- Finger grip on the end of a sliding lock bar; one sits on each side of a quadcopter's arm hinge.
- Datum: the hinge's flat side face. The bar, 3.95 mm in diameter, stands 1.7 mm out of it and has an M2.5 thread in its end.
- Finger and thumb draw both grips sideways to the bar, up to 14.8 mm, with as much as 26 N in all.
- With the lock home, the grip must hide a 1.2 mm mark. Its centre is 3.4 mm from the bar's axis with the arm spread, and 3.8 mm with it folded. With the bar drawn back, the mark must show.
- A plate lies 8.8 mm above the bar's axis.
- It must be easy to find by eye, and nothing may snag a strap or lead.
- 12,000 a year, for use outdoors.

The mark sets the diameter: with the arm folded, 3.8 + 0.6 mm must be covered, so the knob is 8.8 mm across, a radius of 4.4 mm. That also leaves 4.4 mm below the plate. It is turned from 6061-T6 bar and anodised red, so it stands out.

A 4 mm recess, 1.5 mm deep, fits over the bar's end, so the sideways pull goes into the bar and not into the screw alone. The knob then runs 0.2 mm clear of the hinge's face.

Fingertips hold in a waist 6.2 mm across and 2.5 mm wide, between a 1.3 mm rim and the thicker outer end. The M2.5 cap screw's head is sunk 3.2 mm deep, below the end face, where it can't catch. The edges at both ends are chamfered by 0.3 mm. The whole knob is 8 mm long.

CAD program (CadQuery, mm):

```python
"""Lock knob. Origin on the bar's axis at the knob's inner end, 0.2 mm out from the hinge's side face; z points away from the hinge."""

import cadquery as cq

M25_CLEAR = 2.8
LEAD_IN = 0.3
KNOB_D, KNOB_L, KNOB_RIM, KNOB_WAIST_D, KNOB_WAIST_L = 8.8, 8, 1.3, 6.2, 2.5
KNOB_PILOT_D, KNOB_PILOT, KNOB_SINK_D, KNOB_SINK = 4, 1.5, 5.5, 3.2

waist = (
    cq.Workplane("XY")
    .workplane(offset=KNOB_RIM)
    .circle(KNOB_D)
    .circle(KNOB_WAIST_D / 2)
    .extrude(KNOB_WAIST_L)
)

knob = (
    cq.Workplane("XY")
    .circle(KNOB_D / 2)
    .extrude(KNOB_L)
    .edges("%CIRCLE")
    .chamfer(LEAD_IN)
    .cut(waist)
    .faces(">Z")
    .workplane(origin=(0, 0, KNOB_L))
    .cboreHole(M25_CLEAR, KNOB_SINK_D, KNOB_SINK)
    .faces("<Z")
    .workplane(origin=(0, 0, 0))
    .hole(KNOB_PILOT_D, KNOB_PILOT)
)

result = knob
```
